A belt slide needs a block that joins its body to its motor mount. Sizes in mm: x from the body's end face, y from the middle, z from the base.

- The body, 60 wide, has M4 threads at (y, z) = (-18.5, 23.5) and (18.5, 5). Its 4 mm dowels at (18.5, 23.5) and (-18.5, 5) pass on into the mount.
- The mount's face lies at x 16 and covers this part's. Its two M4 screws arrive at y ±15, z 14 and reach 6 in.
- Both runs of a 9 wide belt pass at z 14, up to 9.6 from the middle at the body's face and 9.2 at the mount's.
- A 24 wide dust band ends on top, at z 28.5 and x 13, under a clamp plate with M2.5 screws at x 8, y ±14.
- M4 screws from above hold it to the bed at x 7, y ±24.
- The belt presses the mount toward the body with up to 320 N.
- 5,000 a year; dry, dusty rooms.

Holes arrive from three directions around a large opening, which suits a die casting in A380 at this volume. A slide forms the belt's window and the four ports; pins form the bed holes with their counterbores. Only joints, holes and threads are machined, and the block is painted.

The window is about 22 x 19 mm at the body's side and narrows with its draft. The belt still clears it by over 1 mm a side. A 40 x 10 mm recess, 9.5 mm deep, takes metal out of the thick middle. It leaves 6.5 mm for the mount's M4 threads, enough for the 6 mm that the screws reach.

The body screws' heads sink 4.4 mm, so the mount seats flat over them. The dowel holes are 4.1 mm right through, a free fit, because the dowels are held in the body. Outer walls lean 1° for the die.

The model, in OpenSCAD:

```openscad
// Motor end block.

$fn = 96;

WIDTH = 60;
SEAT_Z = 28.5;  // the dust band's seat: the block's top
BELT_Z = 14;  // middle of the belt
MOTOR_END_L = 16;
PITCH = 0.45;  // M2.5
CORE = 2.05;  // M2.5
CLEAR = 4.5;  // M4
SUNK = 7.5;  // counterbores for M4 cap screws
DRAFT_OUT = 1;
STOCK = 0.5;  // on cast faces that are milled
LEAD_IN = 0.3;
PORT_Y = 18.5;
PORT_LOW = 5;
PORT_HIGH = 23.5;
SCREW_PORTS = [[-PORT_Y, PORT_HIGH], [PORT_Y, PORT_LOW]];
DOWEL_PORTS = [[PORT_Y, PORT_HIGH], [-PORT_Y, PORT_LOW]];
DOWEL_FREE = 4.1;
BLOCK_EDGE = 0.8;
FOOT_Y = 24;  // holes for M4 screws into the machine's bed
FOOT_SUNK_D = 8;
MOTOR_END_FOOT_X = 7;
FOOT_SUNK = 2.5;
HEAD_SUNK = 4.4;  // the block screws' heads
POCKET_R = 2.5;
ROOT_R = 0.8;
WINDOW = [22.2, 19];  // the belt's way through the motor end block
RECESS = [40, 10];  // its coring
RECESS_DEEP = 9.5;
CLAMP_Y = 14;
MOTOR_END_CLAMP_X = 8;
CLAMP_D = 2.5;
CLAMP_THREAD = 5.4;
TIE_Y = 15;
TIE_D = 4;
SIDES = [1, -1];
MOTOR_END_MOUTH = -2 * STOCK;
eps = 0.01;

// A place whose z axis points along the body.
module across(x, y = 0, z = 0, way = 1) {
    translate([x, y, z]) rotate([0, 90 * way, 0]) children();
}

// A solid of revolution about z, from [radius, z] corners.
module turned(profile) {
    rotate_extrude() polygon(profile);
}

// A drafted block with round corners, largest at z = 0; root rounds its far edges.
module tapered(size, radius, depth, angle, root = 0) {
    root_x = radius - (depth - root) * tan(angle) - root / cos(angle);
    arc = [
        for (i = [0 : root > 0 ? 24 : 0])
            let (a = angle + (90 - angle) * i / 24)
            [root_x + root * cos(a), depth - root + root * sin(a)]
    ];
    hull()
        for (sx = SIDES, sy = SIDES)
            translate([sx * (size[0] / 2 - radius), sy * (size[1] / 2 - radius), 0])
                turned(concat([[0, 0], [radius, 0]], arc, [[0, depth]]));
}

// A hole under z = 0, with a lead-in, open at its far end.
module bore(d, deep) {
    turned([
        [0, eps], [0, -deep - eps], [d / 2, -deep - eps], [d / 2, -LEAD_IN],
        [d / 2 + LEAD_IN, 0], [d / 2 + LEAD_IN, eps]
    ]);
}

// A blind thread under z = 0, and the core hole that goes on beneath it.
module tapped(d, deep) {
    core = deep + 1.5 * PITCH + 0.1;
    turned([
        [0, eps], [0, -core], [CORE / 2, -core], [CORE / 2, -deep],
        [d / 2, -deep], [d / 2, eps]
    ]);
}

// A through hole under z = 0, with a counterbore for a cap screw.
module screw_hole(deep) {
    translate([0, 0, -deep - eps]) cylinder(h = deep + 2 * eps, d = CLEAR);
    translate([0, 0, -HEAD_SUNK]) cylinder(h = HEAD_SUNK + eps, d = SUNK);
}

// A fixing hole and its cast counterbore.
module foot_hole() {
    rim = FOOT_SUNK_D / 2;
    turned([
        [0, eps], [0, -SEAT_Z - eps], [CLEAR / 2, -SEAT_Z - eps], [CLEAR / 2, -FOOT_SUNK],
        [rim - 0.15, -FOOT_SUNK], [rim + 0.15, 0], [rim + 0.15, eps]
    ]);
}

// What the slide forms: the belt's window and a recess across it.
module motor_end_block_pocket() {
    through = MOTOR_END_L - 2 * MOTOR_END_MOUTH;
    translate([MOTOR_END_MOUTH, 0, BELT_Z]) rotate([90, 0, 90]) {
        tapered(WINDOW, POCKET_R, through, 2.4);
        tapered(RECESS, POCKET_R, RECESS_DEEP - MOTOR_END_MOUTH, 3.2, ROOT_R);
    }
}

// The drafted outside, with its top edges rounded.
module motor_end_block_body() {
    edge_z = SEAT_Z - BLOCK_EDGE;
    edge_y = WIDTH / 2 - edge_z * tan(DRAFT_OUT) - BLOCK_EDGE / cos(DRAFT_OUT);
    rotate([90, 0, 90]) linear_extrude(height = MOTOR_END_L) hull() {
        polygon([[-WIDTH / 2, 0], [WIDTH / 2, 0], [0, SEAT_Z]]);
        for (side = SIDES)
            translate([side * edge_y, edge_z]) circle(r = BLOCK_EDGE);
    }
}

difference() {
    motor_end_block_body();
    motor_end_block_pocket();
    for (p = SCREW_PORTS)
        across(MOTOR_END_L, p[0], p[1]) screw_hole(MOTOR_END_L);
    for (p = DOWEL_PORTS)
        across(0, p[0], p[1], -1) bore(DOWEL_FREE, MOTOR_END_L);
    for (side = SIDES) {
        across(-eps, side * TIE_Y, BELT_Z) cylinder(h = MOTOR_END_L + 2 * eps, d = TIE_D);
        translate([MOTOR_END_FOOT_X, side * FOOT_Y, SEAT_Z]) foot_hole();
        translate([MOTOR_END_CLAMP_X, side * CLAMP_Y, SEAT_Z]) tapped(CLAMP_D, CLAMP_THREAD);
    }
}
```
